At the front of a field robot, a cover over the suspension keeps mud out of the electrics and carries a brake resistor. Take the datum at the foot of the front cross beam's forward wall, x forwards, y to the left and z up. The beam's wall is flat above z 3.8 mm, and side walls stand at y ±145.5. The body's floor climbs forwards at 27 degrees; its upper face is at z -24.2 where x is 50, and its openings for the suspension end at x 48. Suspension brackets reach up to z 0 as far as x 12.

The resistor weighs 80 g, is rated at 60 W and has a thermal cut-out. It takes up to 480 W through a stop, which lasts 0.6 s. Two M3 screws hold it from above at x 30, y -43 and -133. The deck is at z 46. One is needed per robot, 200 a year.

The shortest cover would be one flat sheet sloping from the beam to the floor. At x 12 its underside would be near z -3, inside the suspension brackets. So the sheet runs level from the beam, with its underside at z 3.8, and then folds down 28.9 mm to the floor at x 50, 2 mm past the openings.

The level part also gives the resistor a flat metal seat that spreads its heat. A stop's 290 J warm its 80 g, mostly aluminium, by only about 4 K. The sheet can't shed a steady 60 W: even spread over all its 0.046 m² of surface, at 10 W/m²K, that would hold it some 130 K above the air. Longer braking into the resistor is therefore left to its thermal cut-out to end. Two 4.2 mm holes take clinched M3 nuts, since the sheet is too thin to tap.

I use 0.91 mm DC01, laser cut and folded once: it carries only the resistor, and it welds to the steel around it. The sides and the beam edge each have 0.1 mm of room for fitting. The nuts are pressed in before the welding, since no press reaches under the sheet afterwards. The welds are stitches, so the seams are sealed before the powder, and the nuts' threads are masked.

The part in FreeCAD (millimetres):

```python
"""Front apron. The brief's datum lies at x -150, y 0, z 187 here, and its x and y run the opposite way."""

from math import cos, radians, sqrt, tan

import FreeCAD as App
import Part
from FreeCAD import Vector

LINER = 0.91
THIN = 1.52
SHEET = 1.9
FLOOR_Z = 128
TUB_Y = 147
FLOOR_FRONT = -135
FRONT_RAMP = 27
CROSS_X = 120
CROSS_Z = 187
CROSS_W = 60
APRON_FRONT = -200
SEAM = 0.1
RESISTOR_AT = (-180, 88)
RESISTOR_SCREWS = [(0, -45), (0, 45)]
CLINCH = {3: (4.2, 6.3, 1.5), 4: (5.4, 7.9, 2), 5: (6.4, 8.7, 2), 6: (8.7, 11, 4)}  # hole, body, height


def shifted(points, at):
    return [(at[0] + p[0], at[1] + p[1]) for p in points]


def ramp_z(x):
    return FLOOR_Z + (FLOOR_FRONT - x) * tan(radians(FRONT_RAMP))


INNER_Y, LEDGE_Z = TUB_Y - THIN - SEAM, CROSS_Z + 2 * SHEET + LINER


def inner_ramp_z(x):
    return ramp_z(x) + THIN / cos(radians(FRONT_RAMP))


def make_front_apron():
    rear = -CROSS_X - CROSS_W / 2 - SEAM
    bottom = inner_ramp_z(APRON_FRONT)
    inside, outside = LINER, 2 * LINER  # bend radii
    bend_x, bend_z = APRON_FRONT + outside, LEDGE_Z - outside

    def at(x, z):
        return Vector(x, -INNER_Y, z)

    def bend(radius):
        d = radius / sqrt(2)
        return Part.Arc(at(bend_x - radius, bend_z), at(bend_x - d, bend_z + d), at(bend_x, bend_z + radius)).toShape()

    profile = Part.Wire([
        Part.LineSegment(at(APRON_FRONT, bottom), at(APRON_FRONT, bend_z)).toShape(),
        bend(outside),
        Part.LineSegment(at(bend_x, LEDGE_Z), at(rear, LEDGE_Z)).toShape(),
        Part.LineSegment(at(rear, LEDGE_Z), at(rear, LEDGE_Z - LINER)).toShape(),
        Part.LineSegment(at(rear, LEDGE_Z - LINER), at(bend_x, LEDGE_Z - LINER)).toShape(),
        bend(inside),
        Part.LineSegment(at(APRON_FRONT + LINER, bend_z), at(APRON_FRONT + LINER, bottom)).toShape(),
        Part.LineSegment(at(APRON_FRONT + LINER, bottom), at(APRON_FRONT, bottom)).toShape(),
    ])
    apron = Part.Face(profile).extrude(Vector(0, 2 * INNER_Y, 0))

    for x, y in shifted(RESISTOR_SCREWS, RESISTOR_AT):
        apron = apron.cut(Part.makeCylinder(CLINCH[3][0] / 2, LINER + 1, Vector(x, y, LEDGE_Z - LINER - 0.5)))
    return apron


result = make_front_apron()
Part.show(result)
```
